If a robot's control fails, a dog on the moving link must run against a padded screw head. One design is to serve both shoulder and elbow. Radii are from the joint's axis, heights from the dog's flat seat.

- Seat: machined out to radius 192 mm, with four M10 threads at radius 170 mm, 12° apart.
- Shoulder: a reducer fills radius 150 mm. Two 36 mm pads at radius 170 mm, 315° apart; free swing 249°. Pad and screw head begin at height 6, their boss at 26.
- Elbow: one 36 mm pad at radius 165 mm, met from both sides; free swing 293.5°. Its screw head begins at height 12, its boss at 28. Another pad, at height 22, must be passed.
- Force: 52 kN at the shoulder, 30 kN at the elbow.
- 800 a year.

The swings fix the dog's length. At the shoulder, a pad's half width takes 6.1° at each end, so 315 − 12.2 − 249 leaves 54°. The elbow gives the same: 360 − 12.5 − 293.5 = 54°. One ring segment therefore suits both joints.

Its thickness must pass the elbow screw's head at 12 mm and stay under the other pad at 22 mm. Plate of 19.05 mm laps that head by 7 mm and clears the pad by 3 mm. At the shoulder it laps by 13 mm.

Radii of 153 and 188 mm clear the reducer by 3 mm and stay on the seat.

Four M10 screws sit in 11 mm deep counterbores, so nothing stands up towards the bosses. At the shoulder the pad pushes on the dog's end, and the line of its force passes 22 mm from the middle of the four screws. A quarter of the force, 13 kN, and 9.6 kN from this twist combine at an angle to 19 kN on the screw nearest the pad. Friction left out, the 8 mm of plate under its head bears 19,000 / (10 × 8) = 238 MPa. That is just above the yield of S235, 225 MPa at this thickness, but well below its strength of 360 MPa: a full blow may dent the hole but does not tear it, and the dog is replaced afterwards.

The outline is laser-cut, and the holes are drilled and counterbored on the mill.

CAD program (build123d, mm):

```python
"""Stop dog."""

import math
from types import SimpleNamespace as Sizes
from typing import NamedTuple
from build123d import *

WAYS = {"+X": Vector(1, 0, 0), "-X": Vector(-1, 0, 0), "+Y": Vector(0, 1, 0), "-Y": Vector(0, -1, 0), "+Z": Vector(0, 0, 1), "-Z": Vector(0, 0, -1)}
PITCH = {3: 0.5, 4: 0.7, 5: 0.8, 6: 1, 8: 1.25, 10: 1.5, 12: 1.75, 16: 2, 20: 2.5}  # ISO 261 coarse
CLEAR = {3: 3.4, 4: 4.5, 5: 5.5, 6: 6.6, 8: 9, 10: 11, 12: 13.5, 16: 17.5, 20: 22}  # ISO 273 medium
DOWN = (Align.CENTER, Align.CENTER, Align.MAX)


class Holes(NamedTuple):
    """Like holes: their mouths, and the way that these look. kind: through, blind, tap, tap through, ream, ream through or bore. sink: a counterbore.

    turn: the angle at which a diamond pin is set in them."""
    at: list
    way: str
    d: float
    depth: float
    kind: str = "through"
    sink: tuple = (0, 0)
    turn: float = 0


def face(at, way):
    return Plane(origin=at, x_dir={"X": (0, 1, 0), "Y": (1, 0, 0), "Z": (1, 0, 0)}.get(way[1]), z_dir=WAYS[way])


def polar(r, angle):
    return r * math.cos(math.radians(angle)), r * math.sin(math.radians(angle))


def ring(at, way, circle, count, start=0):
    """Points on a bolt circle: so many at even steps, or at a list of angles."""
    angles = [start + 360 * k / count for k in range(count)] if isinstance(count, int) else count
    return [face(at, way).from_local_coords(polar(circle / 2, a)) for a in angles]


J1 = Sizes(outer=340, circle=316, count=18, seat=110, flange=22, body=292, core=268, carrier=280, low=60, floor=140, top=166, rim=224, bolt_circle=250,
           module=1.5, teeth=40, centre_teeth=64, pins=64, crank=36, gears=(142, 154), dowel=(316, 180, 8), out_dowel=(256, 292, 8),
           drain=(120, 92), seals=(80, 104),  # the angle and height of the case's drain hole, and the O-rings on both sides of it
           torque=2000, name="hollow cycloidal reducer, 2000 N m, with angular-contact main bearings for 8800 N m of tilt and oil seal", grams=(9000, 35000, 900))
J1.crank_r = J1.module * (J1.teeth + J1.centre_teeth) / 2
PLATE = 19.05
WAYS["drain"] = Vector(polar(1, J1.drain[0]))
SKIRT_PORTS = {"pinion": (124, 50), "wheel": (62, 84)}  # grease ports of another part, not used by the dog: angle, wall
WAYS.update({name: Vector(polar(1, angle)) for name, (angle, _) in SKIRT_PORTS.items()})
WAYS["eye"] = ring((0, 0, 0), "-Y", 2, [120])[0]
DOG = Sizes(r=(153, 188), angle=54, circle=340, screws=(-18, -6, 6, 18), face=384)
DOG_HOLES = Holes(ring((0, 0, PLATE), "+Z", DOG.circle, DOG.screws), "+Z", CLEAR[10], PLATE, sink=(18, 11))
WAYS["inlet"], WAYS["vent"] = ring((0, 0, 0), "-Y", 2, [101, 210])  # grease ports of another part, not used by the dog


def drilled_depth(holes):
    """How deep the drill goes at its full diameter."""
    return holes.depth + (3 * PITCH[holes.d] if holes.kind == "tap" else 0)


def core_drill(holes):
    """The drill that goes before a tap or a reamer."""
    return round(holes.d - PITCH[holes.d] + 0.01, 1) if "tap" in holes.kind else holes.d - 0.1 if "ream" in holes.kind else holes.d


def cutter(cut):
    """What one hole or seat takes away, its mouth at the origin."""
    with BuildPart() as tool:
        if isinstance(cut, Holes):
            with Locations((0, 0, 1)):
                Cylinder(cut.d / 2, cut.depth + 1, align=DOWN)
                if cut.sink[0]:
                    Cylinder(cut.sink[0] / 2, cut.sink[1] + 1, align=DOWN)
            if cut.kind == "tap":
                Cylinder(core_drill(cut) / 2, drilled_depth(cut), align=DOWN)
        else:
            with BuildSketch(Plane.XY.offset(-cut.depth)):
                if not isinstance(cut.size, tuple):
                    Circle(cut.size / 2)
                elif 2 * cut.size[2] == min(cut.size[:2]):
                    SlotOverall(max(cut.size[:2]), min(cut.size[:2]), rotation=90 * (cut.size[1] > cut.size[0]))
                else:
                    RectangleRounded(*cut.size) if cut.size[2] else Rectangle(*cut.size[:2])
            extrude(amount=cut.depth + cut.over)
            if cut.lead:
                Cone(cut.size / 2, cut.size / 2 + cut.lead, cut.lead, align=DOWN)
    return tool.part


def machine(cuts):
    """Takes seats and holes out of the part that is being built."""
    for cut in cuts:
        tool = cutter(cut)
        with Locations(*[face(p, cut.way) for p in cut.at]):
            add(tool, mode=Mode.SUBTRACT)


def sector(r0, r1, angle):
    """A piece of a ring, about +x."""
    with BuildSketch() as outline:
        Circle(r1)
        Circle(r0, mode=Mode.SUBTRACT)
        Polygon((0, 0), polar(2 * r1, -angle / 2), polar(2 * r1, angle / 2), align=None, mode=Mode.INTERSECT)
        fillet([v for v in outline.vertices() if abs(v.Y) > 1], 3)
    return outline.sketch


def stop_dog_blank():
    outline = sector(*DOG.r, DOG.angle)
    with BuildPart() as dog:
        extrude(outline, amount=PLATE)
    return dog.part


blank = stop_dog_blank()
cuts = [DOG_HOLES]
rooms = ()

with BuildPart() as part:
    add(blank)
    for room in rooms:
        add(room, mode=Mode.SUBTRACT)
    machine(cuts)

result = part.part
```
